A pool robot's pump throws its water up through the top, and this cover closes that outlet. Datum: outlet axis, z 0 at the top surface, mm.

Requirements:
- Let 20 m³/h of swirling water out upward, and straighten it.
- Keep a 12 mm test finger off the propeller, whose hub ends at z -18.
- Meet the pump duct: bore 64.7, outside 68, upper end at z -9.5. Duct and deck are mounted separately and may sit slightly off centre.
- Lie flush in the deck's recess, 2.45 deep, 81 wide and 136 long, with round lobes of 20.4 diameter at x -70 and 31.4 at x 77, and a 74.8 hole at the centre. The deck's top is domed, to a radius of 1400 along x and 405 across, and the recess follows it.
- Use the deck's 13 mm pocket at x -70, floor at z -7.5, piloted for a 3.5 mm screw.
- At x 77 a rubber cable sleeve with a 24 mm neck buttons cover and deck together.
- Survive sun and chlorinated water.

Water, fingers and the duct's position decide this piece. It is moulded in ASA for the sun, 2.3 mm thick so that it lies within the recess.

Twelve radial spokes, 2.2 mm wide and 8 mm deep at the centre, act as guide vanes against the swirl. A ring at 22 mm radius divides the openings. The outer ones are about 9 mm across radially and the inner ones under 9 mm wide, so a 12 mm finger stays out.

The cover does not centre the duct. A skirt reaches down to z -17 and laps 7.5 mm over the duct's end with about 1 mm of radial room. The two can therefore sit slightly off centre without touching, and little water leaks back.

One screw in a sunk well holds one end. At the other the cable sleeve's groove grips cover and deck through a 23.6 mm hole, which saves a second screw. Core and cavity form everything without slides.

The model, in FreeCAD:

```python
"""Outlet cover. Z 247 here is the brief's z 0, the top surface on the outlet axis; x and y are the same."""

import FreeCAD as App
import Part
from FreeCAD import Vector
from math import radians, sqrt, tan

WALL = 2.4
THIN = 2.0
DRAFT = 0.7
UP = Vector(0, 0, 1)
DOWN = Vector(0, 0, -1)
MEDIUM_CLEAR = 3.9
LEDGE_Z = 202.5
CROWN_Z, CROWN_RX, CROWN_RY = 247, 1400, 405
SPINE_Y = 40.6
OUTLET_X, OUTLET_SCREW_X, OUTLET_TAB_R, OUTLET_WELL_Z = 68, -70, 10, 241.5
DUCT_D = 65
SKIRT_R, SKIRT_Z = (35.2, 37), 230  # the skirt under the grille laps over the pump duct
SPOKES, SPOKE_W, SPOKE_Z, GRILLE_RING_R, GRILLE_HUB_D = 12, 2.2, 239, 22, 12
CABLE_X = 77
RELIEF_STEP_R = 15.5
RELIEF_NECK_R = 12


def slope(angle):
    return tan(radians(angle))


def peg(at, way, d, length, taper=DRAFT):
    """A round boss or hole that starts at diameter d and narrows by its draft."""
    if taper:
        return Part.makeCone(d / 2, d / 2 - length * slope(taper), length, Vector(*at), way)
    return Part.makeCylinder(d / 2, length, Vector(*at), way)


def turned(points):
    """A profile of (r, z) revolved about Z."""
    corners = [Vector(r, 0, z) for r, z in points]
    profile = Part.Face(Part.makePolygon(corners + corners[:1]))
    return profile.revolve(Vector(0, 0, 0), UP, 360)


def crown(inset):
    """All that lies under the doubly curved top of the deck."""
    reach = 215

    def fall(k, radius):
        return (1 if k else -1) * reach ** 2 / (2 * (radius - inset))

    surface = Part.BezierSurface()
    surface.increase(2, 2)
    for i in (-1, 0, 1):
        for j in (-1, 0, 1):
            z = CROWN_Z - inset - fall(i, CROWN_RX) - fall(j, CROWN_RY)
            surface.setPole(i + 2, j + 2, Vector(i * reach, j * reach, z))
    return surface.toShape().extrude(Vector(0, 0, -150))


def layer(plan, top, bottom):
    """What lies within plan between two depths under the crown."""
    block = plan.extrude(Vector(0, 0, CROWN_Z - LEDGE_Z + 30))
    return block.common(crown(top)).cut(crown(bottom))


def outlet_plan(half_width):
    z = LEDGE_Z - 20
    tab_y = sqrt(OUTLET_TAB_R ** 2 - (OUTLET_X + OUTLET_SCREW_X) ** 2)
    relief_y = sqrt(RELIEF_STEP_R ** 2 - (CABLE_X - OUTLET_X) ** 2)
    right = [Vector(OUTLET_X, y, z) for y in (-half_width, -relief_y, relief_y, half_width)]
    left = [Vector(-OUTLET_X, y, z) for y in (half_width, tab_y, -tab_y, -half_width)]
    return Part.Face(Part.Wire([
        Part.makeLine(right[0], right[1]),
        Part.Arc(right[1], Vector(CABLE_X + RELIEF_STEP_R, 0, z), right[2]).toShape(),
        Part.makeLine(right[2], right[3]),
        Part.makeLine(right[3], left[0]),
        Part.makeLine(left[0], left[1]),
        Part.Arc(left[1], Vector(OUTLET_SCREW_X - OUTLET_TAB_R, 0, z), left[2]).toShape(),
        Part.makeLine(left[2], left[3]),
        Part.makeLine(left[3], right[0]),
    ]))


waterway = peg((0, 0, SPOKE_Z - 1), UP, DUCT_D - 0.4, CROWN_Z - SPOKE_Z + 1.3)

# the pump's guide vanes
spoke_x = DUCT_D / 4 + 2.5
spoke_l = DUCT_D / 2 - 3
x_min, x_max = spoke_x - spoke_l / 2, spoke_x + spoke_l / 2
narrow = (CROWN_Z + 0.5 - SPOKE_Z) * slope(1)
# the wedge narrows along Y, then is stood upright
spoke = Part.makeWedge(
    x_min + narrow, SPOKE_Z, -SPOKE_W / 2 + narrow, -SPOKE_W / 2, x_min,
    x_max - narrow, CROWN_Z + 0.5, SPOKE_W / 2 - narrow, SPOKE_W / 2, x_max,
)
spoke.rotate(Vector(0, 0, 0), Vector(1, 0, 0), 90)
spokes = []
for k in range(SPOKES):
    vane = spoke.copy()
    vane.rotate(Vector(0, 0, 0), UP, 360 * k / SPOKES)
    spokes.append(vane)

hub = peg((0, 0, CROWN_Z + 1), DOWN, GRILLE_HUB_D, CROWN_Z + 1.5 - SPOKE_Z)
ring = turned([
    (GRILLE_RING_R - 0.9, SPOKE_Z + 2),
    (GRILLE_RING_R + 0.9, SPOKE_Z + 2),
    (GRILLE_RING_R + SPOKE_W / 2, CROWN_Z + 1),
    (GRILLE_RING_R - SPOKE_W / 2, CROWN_Z + 1),
])
waterway = waterway.cut([hub] + spokes).cut(ring)

cover = layer(outlet_plan(SPINE_Y), 0, WALL - 0.1)
inner, outer = SKIRT_R
skirt = turned([
    (0, SPOKE_Z),
    (inner - 1.5, SPOKE_Z),
    (inner - 1.4, CROWN_Z - WALL),
    (inner - 0.2, CROWN_Z - WALL),
    (inner, SKIRT_Z + 1.5),
    (outer - 0.9, SKIRT_Z),
    (outer - 0.3, SKIRT_Z),
    (outer, CROWN_Z),
    (0, CROWN_Z),
]).common(crown(WALL / 2))
cover = cover.fuse(skirt).removeSplitter()
cover = cover.fuse(peg((OUTLET_SCREW_X, 0, OUTLET_WELL_Z - THIN), UP, 12.4, THIN + WALL, -DRAFT)).removeSplitter()
cover = cover.cut(waterway)
cover = cover.cut([
    peg((OUTLET_SCREW_X, 0, OUTLET_WELL_Z), UP, 8.4, 10, -DRAFT),
    peg((OUTLET_SCREW_X, 0, OUTLET_WELL_Z - 4), UP, MEDIUM_CLEAR, 5, 0),
    peg((CABLE_X, 0, CROWN_Z - 20), UP, 2 * RELIEF_NECK_R - 0.4, 25, 0),
    peg((0, 0, SPOKE_Z - 1), UP, GRILLE_HUB_D - 3.6, CROWN_Z - SPOKE_Z - 1),
])

result = cover.removeSplitter()
Part.show(result)
```
